Four posts, two on each side of a 540 mm opening, hang the table of our workshop press from its head. The overload valve limits the force to 209 kN. A quarter of that pulls each post, from the table pin up to the head.

Heights are from the sole plate that the post stands on. A tie crosses the outer face up to 45 mm. The head plate lies on the same face from 1,299 mm up, and braces between the posts reach 1,429 mm. Stay below 1,460 mm, where the head's shoulder slopes off, and within 90 mm of width.

Each table pin is 27 mm thick and passes through a front and a rear post, 40 mm outside the opening. The lowest setting is at 189 mm and the highest at 1,039 mm. The ram travels 180 mm, and no height of work may fall between two settings. Users handle the posts, in damp rooms. We need 6,000 a year.

The post is a straight tension member with a row of pin holes, so it is sawn from 80 x 8 mm S355 flat bar and drilled.

The settings span 850 mm. Four steps would be 212 mm each, more than the ram's travel, so there are five steps of 170 mm and six holes. The holes are 28 mm, which gives the pin 1 mm of play. They are drilled in one jig, because one pin has to pass through two posts.

Beside a hole, (80 − 28) × 8 = 416 mm² is left, and 52.2 kN gives 125 MPa. Between the hole's broken edges the pin presses with 52,200 / (27 × 7.4) = 261 MPa, still below the yield of 355 MPa.

The length is 1,434 mm. That passes the upper brace by 5 mm, which leaves a ledge for its weld, and laps the head plate by 135 mm. Edges are broken 0.3 mm for the hands, and the post is powder-coated after welding.

The model, in CadQuery:

```python
"""Upright."""

import cadquery as cq

EDGE_BREAK = 0.3  # on cut edges that a hand meets, where the piece is not tumbled
POST_W, POST_T, POST_TOP = 80, 8, 1515
HOLE_D, HOLE_LOW, HOLE_PITCH, HOLES = 28, 270, 170, 6
STRIP_T = 5
FOOT_H = 76
POST_Z = FOOT_H + STRIP_T


def break_edges(piece):
    """Chamfers the outline and the holes of a flat piece, on both sides."""
    return piece.faces("<Z or >Z").edges().chamfer(EDGE_BREAK)


post = (
    cq.Workplane("XY")
    .box(POST_W, POST_TOP - POST_Z, POST_T, centered=(True, False, False))
    .cut(
        cq.Workplane("XY")
        .pushPoints([(0, HOLE_LOW - POST_Z + k * HOLE_PITCH) for k in range(HOLES)])
        .circle(HOLE_D / 2)
        .extrude(POST_T)
    )
)

result = break_edges(post)
```
